Between the two wheels on each side of a toy car turns an intermediate gear. This is its axle, which a child threads through a brick beam.

Distances run outward from the car's centre plane:
- 0.1 to 7.9 mm: a bush that turns with the axle.
- 8.1 to 15.9 mm: the fixed ABS beam. Its round 4.9 mm hole is the only bearing, from 8.9 to 15.1 mm.
- 16.1 to 23.9 mm: the gear's hub.
- 23.9 to 27.5 mm: a small retaining gear.
- The rotating parts have cross-shaped bores, 4.9 mm over the arms with slots 1.92 mm wide. Two opposite jaws close to between 4.72 and 4.75 mm.
- A twin axle lies on the other side, so nothing may cross the centre plane.
- Kit axles come in multiples of 8 mm, less 0.2 mm.
- 67 rpm, no lubricant; up to 17 N sideways at the gear's middle when a wheel is held.
- Yearly need: 40,000.

The stack of parts ends 27.5 mm from the centre plane, so the shortest kit length that holds it is 31.8 mm. The axle stands 4.4 mm out of the retaining gear, enough to take hold of.

Injection-moulded acetal runs dry in ABS and is springy enough for repeated fitting. The cross measures 4.78 mm over its arms. That leaves 0.12 mm of play in the beam's hole and makes the axle 0.03 to 0.06 mm tight between the jaws of the parts it carries. The arms are 1.86 mm wide in slots of 1.92 mm, so only the jaws grip. Both ends are rounded by 0.5 mm to find the bores.

Bending is mild. The gear's middle lies 4.9 mm outside the bearing's edge, and the section's modulus is about 7.2 mm³, so 17 x 4.9 / 7.2 = 12 MPa against a yield of about 65.

CAD program (build123d, mm):

```python
"""Idler axle. z = 0 is its inner end, 0.1 mm out from the car's centre plane; z points outward."""

from build123d import *

PITCH = 8
GAP = 0.1  # each side of a brick stands back from the grid
AXLE_D = 4.78
AXLE_ARM = 1.86
AXLE_END = 0.5
IDLER_AXLE_L = 4 * PITCH - 2 * GAP
ON = (Align.CENTER, Align.CENTER, Align.MIN)
length = IDLER_AXLE_L

with BuildPart() as part:
    Cylinder(AXLE_D / 2, length, align=ON)
    fillet(part.edges().filter_by(GeomType.CIRCLE), AXLE_END)
    with BuildSketch():
        Rectangle(2 * AXLE_D, AXLE_ARM)
        Rectangle(AXLE_ARM, 2 * AXLE_D)
    extrude(amount=length, mode=Mode.INTERSECT)

result = part.part
```
